A drop-out fuse holder swings on this part, which also takes 100 A from the fuse link's tail. Positions are outward and up from the pivot axis, holder closed.
- Hinge: cheeks 70 mm apart, 7 mm thick, with open 12.6 mm pockets. Shoulders at 21.3 mm radius, 4.5 mm deep, must hold the part down against arc recoil. Buffers stop it at 190°, with an estimated blow of 94 Nm.
- Two contact strips, 10 mm wide, 24 mm either side of centre, slope 63° and stand 7.3 mm behind the axis. Push them back 3.4 mm, over the last 40° only.
- Tube: a fork with a 13.6 mm gap, on a 6 mm pin at (13, 37). It folds 60°; straight, its tab bears at 15 mm out.
- Release lever (the flipper): 24 mm wide, on a 5 mm shaft along the axis. Its coil spring, 14.4 mm outside, rests one leg on this part. Freed, the lever turns 115° until its heel meets this part.
- Tail: flattened to 2 mm under an M8 stud's washer.
- A hook stick needing 23 mm lifts the holder out.
- Outdoors; 6,000 a year.

Pivots, contacts, toggle joint, clamp and lifting eye all meet within a hand's width, and most of them carry current or force to the next. One brass casting does it without joints. Milling that shape would waste most of a block, so it is investment cast, then drilled, reamed and tapped.

The 12 mm pivots are 84 mm from end to end and fill both cheeks. Beside them, 4 mm quadrants of 21 mm radius turn under the shoulders with 0.3 mm to spare and later meet the buffers. They leave 0.75 mm of play on each side.

Two round cams of 9 mm radius sit 5 mm off the axis. Closed, they reach 9 + 5 × cos 70° = 10.7 mm, which pushes the strips back by 3.4 mm. As the holder opens they turn away and let go. But past about 160° the ribs that carry the pivots would press strips 51 mm long from bend to tip again, by about 3.5 mm at the buffers, where the brief allows no push. So the strips' designer is asked to cut the strips to 46 mm, and the springs that back them by the same 5 mm, at their free ends. The ribs then clear them by 0.7 mm, and the cams still bear about 2 mm inside the new tips.

The yoke is 25 mm wide inside for the lever, and the 13 mm body above it fits the fork. A 2 mm pip beside the stud props the washer level with the tail. The eye is 26 mm clear. Cams and clamp seat are silvered for the current.

The model, in build123d:

```python
"""Trunnion."""

from math import cos, dist, radians, sin, tan
from build123d import *

HALF_V = 36
M8 = 8
EDGE = 1
BRACKET_BEND = 49
TOE_IN = 90 - HALF_V - BRACKET_BEND
PIVOT_D = 12
HINGE_GAP = 70
CHEEK_T = 7
CONTACT_BEND = 68
SWING = 190
BUFFER_ANGLE = 225
TOGGLE = (13, 37)
TOGGLE_D = 6
TOGGLE_R = 7
FOLD = 60
TRUNNION_W = 13
PIN_PLAY = 0.1
STOP_X = 15
FOLD_STOP = 10.5
EYE = [(-31.5, 45.5, 9), (-9, 43.5, 20), (3, 32, 8), (-9, 18, 12), (-29, 18, 11)]  # inside the lifting eye: 26 mm clear for the hook stick
EYE_WALL, EYE_W = 3, 7
HUMP, HUMP_R, SADDLE = 11, 6, [(0, 46.5, 15), (-8, 45.5)]
LUG, LUG_SIZE, LUG_W = (-9.5, 44.5), (8, 5), 14  # where the loop of the eye meets the body
DIMPLE, DIMPLE_SIZE, DIMPLE_SLANT, DIMPLE_DEPTH = (0.5, 41.5), (7, 4), -40, 2
YOKE_GAP, YOKE_W, YOKE_TOP, HUB_R = 25, 33, 24, 9
FEED_RIB, FEED_RIB_W, FEED_RIB_TAPER = (-1, 14.5), 15, 5  # carries each pivot, and feeds its cam in the mould
CAM_R, CAM_THROW, CAM_LEAD = 9, 5, 70  # eccentrics: the contacts help to fold the toggle, and wipe them for 40 degrees
QUADRANT_R, QUADRANT_NOSE, QUADRANT_T, END_PLAY = 21, 5, 4, 0.75
SHAFT_HOLE = 5.25
PIVOT_L = HINGE_GAP + 2 * CHEEK_T
CLAMP_AT = (-30, 5)
CLAMP_ANGLE = 240
CLAMP_D = 20
CLAMP_BOSS = 12
STUD_HOLE = 22
FLIPPER_T = 1.5
FLIPPER_SLANT = 15
FLIP = 115
COIL_WIRE = 1.8
COIL_D = 12.6
COIL_R = (COIL_D + COIL_WIRE) / 2
TAIL_SIDE = 6
TAIL_FLAT = 2
PIP = (3, 6)
ON = (Align.CENTER, Align.CENTER, Align.MIN)
UNDER = (Align.CENTER, Align.CENTER, Align.MAX)
UP = Rot(-90, 0, 0)


def at(frame, x=0, y=0, z=0):
    return (frame * Pos(x, y, z)).position


def xy(frame, x, y):
    return tuple(at(frame, x, y))[:2]


def polar(length, angle, start=(0, 0)):
    return start[0] + length * cos(radians(angle)), start[1] + length * sin(radians(angle))


CLAMP = Pos(*CLAMP_AT) * Rot(0, 0, CLAMP_ANGLE - 90) * UP
FLIPPER = Rot(0, 0, FLIPPER_SLANT)
CAM = polar(CAM_THROW, 270 + TOE_IN - CONTACT_BEND - CAM_LEAD)


def outline(corners):
    """A polygon; a corner's third number is its radius."""
    with BuildSketch() as sketch:
        Polygon(*[corner[:2] for corner in corners], align=None)
        for radius in {corner[2] for corner in corners if len(corner) == 3}:
            places = [corner[:2] for corner in corners if corner[2:] == (radius,)]
            fillet([v for v in sketch.vertices() if any(dist((v.X, v.Y), place) < 0.01 for place in places)], radius)
    return sketch.sketch


YOKE_Y = xy(Rot(0, 0, -FLIP) * FLIPPER, -COIL_R, -COIL_R - FLIPPER_T)[1]  # the freed flipper's heel stops here
QUADRANT_Z = HINGE_GAP / 2 - END_PLAY - QUADRANT_T


def quadrant():
    """Its rim holds the pivot in its pocket over the last 50 degrees of closing; its edge ends the opening swing."""
    with BuildSketch() as sector:
        with BuildLine():
            rim = CenterArc((0, 0), QUADRANT_R, 180 + TOE_IN, (BUFFER_ANGLE + SWING) % 360 - 180)
            Polyline(rim @ 1, (0, 0), rim @ 0)
        make_face()
        fillet(sector.vertices().sort_by(Axis.X)[0], QUADRANT_NOSE)
    return sector.sketch


def lifting_loop():
    with BuildPart() as loop:
        with BuildSketch():
            add(outline(EYE))
            offset(amount=EYE_WALL)
        extrude(amount=EYE_W / 2, both=True)
        fillet(loop.edges().filter_by(Plane.XY), EYE_WALL / 2)
    return loop.part


drilled = True

fold = Pos(*TOGGLE) * Rot(0, 0, FOLD)
rise, start = tan(radians(FLIPPER_SLANT)), COIL_R / cos(radians(FLIPPER_SLANT))
nose = [((YOKE_Y - start) / rise, YOKE_Y), (STOP_X, start + STOP_X * rise)]  # seat of the flipper spring's leg
with BuildPart() as trunnion:
    extrude(Pos(Z=QUADRANT_Z) * quadrant(), QUADRANT_T, dir=(0, 0, 1))
    chamfer(trunnion.faces().sort_by(Axis.Z)[-1].edges(), EDGE / 2)
    with BuildSketch():  # body, up to the toggle and its stop
        add(outline([*nose, (STOP_X, TOGGLE[1]), xy(fold, FOLD_STOP, 2), (*xy(fold, FOLD_STOP, HUMP), HUMP_R), *SADDLE,
                     EYE[-1][:2], (EYE[-1][0], YOKE_Y)]))
        with Locations(TOGGLE):
            Circle(TOGGLE_R)
    extrude(amount=TRUNNION_W / 2)
    extrude(outline([(-QUADRANT_R, YOKE_Y), *nose, (STOP_X, YOKE_TOP, 2), (-QUADRANT_R, YOKE_TOP, 12)]), YOKE_W / 2, dir=(0, 0, 1))
    with BuildSketch(Plane.XY.offset(YOKE_GAP / 2)):
        Polygon((-QUADRANT_R, YOKE_Y), (-QUADRANT_R, CAM[1]), polar(HUB_R, 235), polar(HUB_R, -20), *nose[::-1], align=None)
        Circle(HUB_R)
    extrude(amount=(YOKE_W - YOKE_GAP) / 2)
    with Locations((0, 0, YOKE_W / 2)):
        Cylinder(PIVOT_D / 2, (PIVOT_L - YOKE_W) / 2, align=ON)
        with Locations(CAM):
            Cylinder(CAM_R, QUADRANT_Z - YOKE_W / 2, align=ON)
    with BuildSketch(Plane.XY.offset(YOKE_W / 2)):
        SlotCenterPoint((FEED_RIB[0], YOKE_Y), FEED_RIB, FEED_RIB_W)
    extrude(amount=QUADRANT_Z - YOKE_W / 2, taper=FEED_RIB_TAPER)
    with BuildSketch(Pos(*DIMPLE, TRUNNION_W / 2)):
        SlotOverall(*DIMPLE_SIZE, rotation=DIMPLE_SLANT)
    extrude(amount=-DIMPLE_DEPTH, mode=Mode.SUBTRACT)
    mirror(about=Plane.XY)
    with Locations(CLAMP):
        Cylinder(CLAMP_D / 2, CLAMP_BOSS, align=UNDER)
    with Locations(CLAMP * Pos(-TAIL_SIDE, 0)):  # the washer rocks on this pip and squeezes the tail's loop beyond the stud
        Box(*PIP, TAIL_FLAT, align=ON)
    add(lifting_loop())
    with BuildSketch(Pos(*LUG)):
        SlotOverall(*LUG_SIZE)
    extrude(amount=LUG_W / 2, both=True)
    extrude(outline(EYE), YOKE_W / 2, both=True, mode=Mode.SUBTRACT)
    if drilled:
        Hole(SHAFT_HOLE / 2)
        with Locations(TOGGLE):
            Hole((TOGGLE_D + PIN_PLAY) / 2)
        with Locations(CLAMP):
            Hole(M8 / 2, STUD_HOLE)

result = trunnion.part
```
